- Joins a bought tyre to a gearmotor and carries the bearing on the wheel's other side, on a 620 kg indoor robot.
- Datum: tyre's middle plane, z towards the motor.
- Tyre: steel band, bore Ø169.91, 70 mm wide, pressed on from the −z side. It must not creep towards the motor.
- Motor: output flange Ø90 with its face at z −20, spigot Ø30 × 3, five M6 threads on Ø72. Its Ø96 gearbox begins at z −7.5.
- Bearing: 25 × 47 × 12, from z −56 to −44.
- A fixed plate lies at z 40 on the motor's side.
- Load: up to 3 kN on the wheel and 85 N·m of drive torque.
- The screws must go in with tyre and bearing already fitted.
- 400 a year.

Tyre seat, motor spigot and bearing journal must run true to one another, so the hub is turned from 6061 bar as one piece.

The rim is turned plain to Ø170, which gives the tyre's band 0.09 mm of grip. A Ø174 lip, 3 mm wide, stops the band on the motor's side and ends 2 mm short of the fixed plate. The bore is Ø150, leaving a 10 mm rim and ample room for the gearbox.

A 15 mm web bolts to the flange, with a recess 4 mm deep for the 3 mm spigot. At 85 N·m each of the five screws transfers 85 / 0.036 / 5 = 472 N. Their Ø10 heads pass the Ø47 bearing by 7.5 mm, so the finished wheel can be screwed on from the bearing's side.

The Ø25 stub has a Ø31 shoulder for the bearing's inner ring. Even if the bearing took all 3 kN, its centre is only 15 mm from the web: 45 N·m on Ø31, or 15 MPa.

The part in FreeCAD (millimetres):

```python
"""Wheel hub. Origin on its axis in the tyre's middle plane, z towards the motor."""

import math
import FreeCAD as App
import Part
from FreeCAD import Vector

WHEEL_W = 70
RIM_D = 170
RIM_LIP = 3
HUB_WEB, HUB_BORE, HUB_PILOT, HUB_PILOT_DEPTH = 15, 150, 30, 4
HUB_PCD = 72
STUB_D, STUB_END = 25, -56
BEARING_LEG_X = (-59, -44)
JOURNAL_GRIP = 0.01
CLEARANCE = {3: 3.4, 4: 4.5, 5: 5.5, 6: 6.6, 8: 9, 12: 13.5}


def polar(r, angle, z=0):
    return Vector(r * math.cos(math.radians(angle)), r * math.sin(math.radians(angle)), z)


def bolt_circle(d, count, z=0):
    return [polar(d / 2, 360 * k / count, z) for k in range(count)]


def section(points):
    """Lines through points of (radius, z)."""
    return Part.makePolygon([Vector(r, 0, z) for r, z in points]).Edges


rim, side, stub, floor = RIM_D / 2, WHEEL_W / 2, (STUB_D + JOURNAL_GRIP) / 2, HUB_WEB - WHEEL_W / 2
bore, pilot = HUB_BORE / 2, HUB_PILOT / 2

# The corner between bore and floor is rounded
r = 2
bend = r * math.sqrt(0.5)
corner = Part.Arc(Vector(bore, 0, floor + r),
                  Vector(bore - r + bend, 0, floor + r - bend),
                  Vector(bore - r, 0, floor)).toShape()

outside = section([(0, STUB_END), (stub - 1, STUB_END), (stub, STUB_END + 1), (stub, BEARING_LEG_X[1]),
                   (stub + 3, BEARING_LEG_X[1]), (stub + 3, -side),
                   (rim - 1, -side), (rim, 1 - side), (rim, side), (rim + 2, side), (rim + 2, side + RIM_LIP),
                   (bore + 1, side + RIM_LIP), (bore, side + RIM_LIP - 1), (bore, floor + r)])
inside = section([(bore - r, floor), (pilot, floor), (pilot, floor - HUB_PILOT_DEPTH),
                  (0, floor - HUB_PILOT_DEPTH), (0, STUB_END)])

profile = Part.Face(Part.Wire(outside + [corner] + inside))
hub = profile.revolve(Vector(0, 0, 0), Vector(0, 0, 1), 360)

holes = [Part.makeCylinder(CLEARANCE[6] / 2, HUB_WEB, p) for p in bolt_circle(HUB_PCD, 5, -side)]

result = hub.cut(holes)
Part.show(result)
```
